We need a housing that sets a cable socket back into a unit's rear panel, so that the plug doesn't eat up bench depth. The plug is 19 x 72 mm and its hood 29 mm deep; no more than 12 mm may stand out from the panel.

Everything is centred on one axis. The socket mounts from behind: it needs an opening of 11.4 x 59.1 mm and M3 jack posts 63.5 mm apart on the long axis. The panel is 2 mm thick, with a cut-out of 26.2 x 78.7 mm with 4.3 mm corners. It also has 3.4 mm holes 17.5 mm to each side on the short axis, for 2.9 x 9.5 mm tapping screws from outside.

The contacts carry 1,000 V. The socket's shell is steel, and so is its 4 mm flange, into which the posts are screwed. Plugging in takes up to 50 N. Three go into each system: 3,000 a year.

With 1,000 V inside, the cup should be a flame-retardant insulator, so it is moulded in PC-ABS V0. But it also cuts the socket's steel shell and the jack posts off from earth: without a wire of their own, a fault in the socket could put 1,000 V on the posts and the plug's screws. So each socket gets an earth wire to the chassis, whose ring terminal sits on the upper post, under a nut behind the flange. A 6 mm thread would end flush with the flange; floor, flange, terminal and nut take 2 + 4 + 0.8 + 2.4 = 9.2 mm. The link's designer is therefore asked for a 10 mm thread on that post and for the wire, of 1 mm², and the chassis designer for an M4 stud for each wire. The lower post won't do, as the core unit's pulse board begins 2 mm behind the flange there. No unit may be used before these wires are in.

Its room is 21 x 73.5 mm at the floor, which leaves 1 mm beside the plug and 0.75 mm at its ends. At 20 mm deep, it lets the hood stand out 9 mm. Walls and floor are 2 mm, and the sides open by 1° for the mould.

The rim, 25.6 x 78.1 mm, fills the panel's cut-out and ends flush. Two ears bear on the panel's back. Plugging in pulls them away from it, with 25 N on each screw. The screws reach 7.5 mm into ribbed bosses, whose holes are 8 mm deep.

Separate holes for the jack posts would leave a web of only 0.6 mm beside the socket's opening. A single 3.2 mm slot along the long axis joins them to it instead.

CAD program (OpenSCAD, mm):

```openscad
// Link bay. An insulating cup. Its rim sits in the rear panel's cut-out, and its ears are screwed behind the panel.

$fn = 96;

DRAFT = 1;  // degrees by which the sides, ribs and bosses lean, for the mould
LEAN = tan(DRAFT);
SHEET = 2;
LINK_PITCH = 63.5;  // of the jack posts; the upper one, at +y, also holds the socket's earth wire, behind the flange
LINK_CUT = [11.4, 59.1];
// each socket lies at the bottom of a bay, which takes most of the hood
BAY = [21, 73.5];
BAY_DEEP = 20;
BAY_T = 2;
BAY_SCREW = 17.5;
BAY_EAR = 6.5;
BAY_BOSS = 9.5;
BAY_RIM = [for (size = BAY) size + 2 * (BAY_T + (BAY_DEEP - SHEET) * LEAN)];
BAY_SCREWS = [[-BAY_SCREW, 0], [BAY_SCREW, 0]];
BOARD_HOLE = 3.2;
seat = BAY_DEEP - SHEET;
eps = 0.01;

module corners(size, radius) {
    for (x = [-1, 1], y = [-1, 1])
        translate([x * (size[0] / 2 - radius), y * (size[1] / 2 - radius), 0])
            children();
}

module rounded(size, radius) {
    hull()
        corners(size, radius)
            circle(radius);
}

module slot(a, b, width) {
    hull()
        for (p = [a, b])
            translate(p)
                circle(d = width);
}

// A block from low to high, which has that size and corner radius at the height z.
// It widens upward, and may be rounded at the bottom.
module drafted(size, z, low, high, radius, blend = 0) {
    steps = 16;
    middle = radius + (low + blend - z) * LEAN - blend / cos(DRAFT);
    bottom = blend > 0
        ? [for (i = [0:steps])
            let (a = -90 + (90 - DRAFT) * i / steps)
            [middle + blend * cos(a), low + blend + blend * sin(a)]]
        : [[middle, low]];
    hull()
        corners(size, radius)
            rotate_extrude()
                polygon(concat(
                    [[0, low]],
                    bottom,
                    [[radius + (high - z) * LEAN, high], [0, high]]
                ));
}

module bay_room() {
    drafted(BAY, 0, 0, BAY_DEEP + eps, radius = BAY_T, blend = BAY_T / 4);
}

difference() {
    union() {
        drafted(BAY_RIM, seat, -BAY_T, seat, radius = 2 * BAY_T, blend = BAY_T);
        translate([0, 0, seat - eps])
            linear_extrude(SHEET + eps)
                rounded(BAY_RIM, 2 * BAY_T);
        translate([0, 0, seat - BAY_T])
            linear_extrude(BAY_T)
                slot(BAY_SCREWS[0], BAY_SCREWS[1], BAY_EAR);
        drafted([2 * BAY_SCREW - 3, 1.5], seat, seat - BAY_BOSS + 1, seat, radius = 0.3);  // ribs
        for (p = BAY_SCREWS)
            translate([p[0], p[1], seat - BAY_BOSS])
                cylinder(h = BAY_BOSS, r1 = 3 - BAY_BOSS * LEAN, r2 = 3);
    }
    for (p = BAY_SCREWS)
        translate([p[0], p[1], seat - BAY_BOSS + 1.5])
            cylinder(h = BAY_BOSS - 1.5 + eps, r1 = 1.2 - BAY_BOSS * LEAN, r2 = 1.2);
    bay_room();
    translate([0, 0, -BAY_T - eps])
        linear_extrude(BAY_T + 2 * eps) {
            rounded(LINK_CUT, 3);
            slot([0, -LINK_PITCH / 2], [0, LINK_PITCH / 2], BOARD_HOLE);
        }
}
```
